- Joins the two servos of a robot's neck: it stands on the one that turns the head and carries the one that nods it.
- Datum: the centre of the lower servo's output face. This has a 16 mm recess, with six M3 threads on a 25 mm circle, and is 34 mm across.
- The nodding axis lies level, 71 mm above the datum.
- The upper servo's mounting face is 20 mm to one side of the turning axis. Its body, 56 mm in diameter and 46 mm long, reaches back across that axis.
- Its 34 mm output stands 7 mm proud of the mounting face, inside six M3 threads on a 48 mm circle.
- Both servos peak at 7 N m. The head weighs about 2 kg.
- Screws must be reachable with a straight key.
- Yearly need: 100.

The upper servo hangs over the turning axis, so an angle with one upright is enough, and the head's weight stays near the middle. It is milled from a 7075 block: ring, base, the angle from both sides, then the counterbores.

The upright is 6 mm thick, 1 mm less than the output stands proud, so the head's frame clears it. It widens from 36 mm at the base to a 56 mm ring that matches the servo. The counterbores leave only 0.8 mm of rim there, which is its thinnest place.

The base is 7 mm thick, with a 2.5 mm spigot that centres in the recess. The inside corner has a 6.5 mm radius, and the screw heads' seats are cut up through it so that the key gets in.

Twisting the upright with 7 N m gives about 18 MPa at its root.

CAD program (FreeCAD, mm):

```python
"""Neck cradle. An angle: its base stands on one actuator's output, and its ring takes the next actuator."""

import math
import FreeCAD as App
import Part
from FreeCAD import Vector

CLEAR = {2: 2.4, 2.5: 2.9, 3: 3.4, 4: 4.5, 5: 5.5, 6: 6.6, 8: 9, 10: 11}  # ISO 273
SINK = {2: 4.2, 2.5: 4.9, 3: 6.4, 4: 7.6, 5: 9.2, 6: 10.8, 8: 14, 10: 17}
PILOT, PILOT_PLAY = 2.5, 0.04  # height of a centring spigot, and what comes off its diameter

# Neck servo
d, plate, flange, recess = 56, 6, 34, 16
link_pcd, link, pcd, mount = 25, 3, 48, 3

# Neck cradle
base, reach, offset = 7, 71, 20


def polar(r, angle):
    return r * math.cos(math.radians(angle)), r * math.sin(math.radians(angle))


def six(d):
    return [polar(d / 2, angle) for angle in range(0, 360, 60)]


def line(a, b):
    return Part.LineSegment(a, b).toShape()


def drill(points, way, d, depth):
    return [Part.makeCylinder(d / 2, depth, p, way) for p in points]


def cable_hole():
    return round(0.65 * recess)


half, ring, face = flange / 2 + 1, d / 2, offset + plate
x = offset - 7

# Base, rounded about the output's axis
p = [Vector(x, -half, 0), Vector(x, half, 0), Vector(0, half, 0), Vector(0, -half, 0)]
foot = Part.Face(Part.Wire([
    line(p[0], p[1]),
    line(p[1], p[2]),
    Part.Arc(p[2], Vector(-half, 0, 0), p[3]).toShape(),
    line(p[3], p[0]),
])).extrude(Vector(0, 0, base))

# Upright, with straight flanks tangent to the ring
angle = math.degrees(math.atan2(reach, -half) - math.acos(-ring / math.hypot(half, reach)))
y, z = polar(ring, angle)
p = [Vector(x, -half, 0), Vector(x, half, 0), Vector(x, y, reach + z), Vector(x, -y, reach + z)]
upright = Part.Face(Part.Wire([
    line(p[0], p[1]),
    line(p[1], p[2]),
    Part.Arc(p[2], Vector(x, 0, reach + ring), p[3]).toShape(),
    line(p[3], p[0]),
])).extrude(Vector(face - x, 0, 0))

# Room above the base, with a rounded inner corner
room = Part.makeBox(offset - x + 1, 2 * ring + 2, reach + ring, Vector(x - 1, -ring - 1, base))
corner = [e for e in room.Edges
          if abs(e.CenterOfMass.x - offset) < 1e-6 and abs(e.CenterOfMass.z - base) < 1e-6]
upright = upright.cut(room.makeFillet(6.5, corner))

# The spigot and the holes for screws and cable of a link that stands on an actuator's output
spigot = Part.makeCylinder((recess - PILOT_PLAY) / 2, PILOT, Vector(0, 0, -PILOT))
cradle = foot.multiFuse([upright, spigot]).removeSplitter()

down = Vector(0, 0, -1)
holes = drill([Vector(a, b, base) for a, b in six(link_pcd)], down, CLEAR[link], base)
holes += drill([Vector(a, b, base + 7) for a, b in six(link_pcd)], down, SINK[link], 7 + link + 0.2)
holes += drill([Vector(0, 0, base)], down, cable_hole(), base + PILOT)

# The bore and screw holes of a plate that an actuator is bolted behind
back = Vector(-1, 0, 0)
seats = [Vector(face, a, reach + b) for a, b in six(pcd)]
holes += drill([Vector(face, 0, reach)], back, flange + 2, plate)
holes += drill(seats, back, CLEAR[mount], plate)
holes += drill(seats, back, SINK[mount], mount + 0.2)

result = cradle.cut(holes).removeSplitter()
Part.show(result)
```
